- Carries the balance weight of a dish antenna at the ends of three thin stays.
- Datum: the centre of the weight's top face; x points towards the dish's axis.
- Weight: a steel block of 92 × 78 × 12 mm, 0.67 kg, hung below. It has two M6 threads at x = −36, y = ±24 mm.
- Stays: aluminium tubes of 14 mm, welded on from above at x = −4, y = ±22 and at x = 24, y = 0 mm. They lean towards +x, and their upper ends are already welded shut.
- The weight may be changed when the antenna is balanced.
- Load: 7 g at launch.
- Quantity: one a year.

A flat plate is enough: the stays stand on it and the weight hangs below. I laser-cut it from 5052 aluminium, which welds to the stays, and give it the weight's own outline of 92 × 78 mm, with 5 mm corners. Nothing then sticks out past the weight.

The screws sit at one end, so the weight's 46 N at 7 g acts on a lever of 36 mm. Across the two 6.6 mm holes, a plate 4 mm thick has 65 × 4² / 6 = 173 mm³, and the stress is about 10 MPa. That is low even for metal softened by welding, and 4 mm is thick enough to stay flat beside the welds.

The stays lean away from the screws, so a key reaches both from above and the weight can be changed without touching a weld.

A plate without vents would close the last open end of each stay, and the air heated inside could blow through the weld. So I cut a 3 mm hole under the middle of each stay, at x = −4, y = ±22 and at x = 24, y = 0 mm. The two that lie side by side leave 72 mm of the plate's width, more than the screw holes do. The weight covers the vents later but does not seal them.

The model, in build123d:

```python
"""Weight tray."""

from build123d import *

WEIGHT = (92, 78, 12)
TRAY_T = 4
CLEAR = {3: 3.4, 4: 4.5, 5: 5.5, 6: 6.6, 10: 11, 12: 14}


def plate(length, width, t, corner, *holes):
    with BuildPart() as part:
        with BuildSketch():
            RectangleRounded(length, width, corner)
            for d, places in holes:
                with Locations(*places):
                    Circle(d / 2, mode=Mode.SUBTRACT)
        extrude(amount=t)
    return part.part


WEIGHT_SCREWS = [(-36, -24), (-36, 24)]
STAY_VENT_D, STAY_VENTS = 3, [(-4, -22), (-4, 22), (24, 0)]  # let out the air that welding heats in the stays

result = plate(WEIGHT[0], WEIGHT[1], TRAY_T, 5, (CLEAR[6], WEIGHT_SCREWS), (STAY_VENT_D, STAY_VENTS))
```
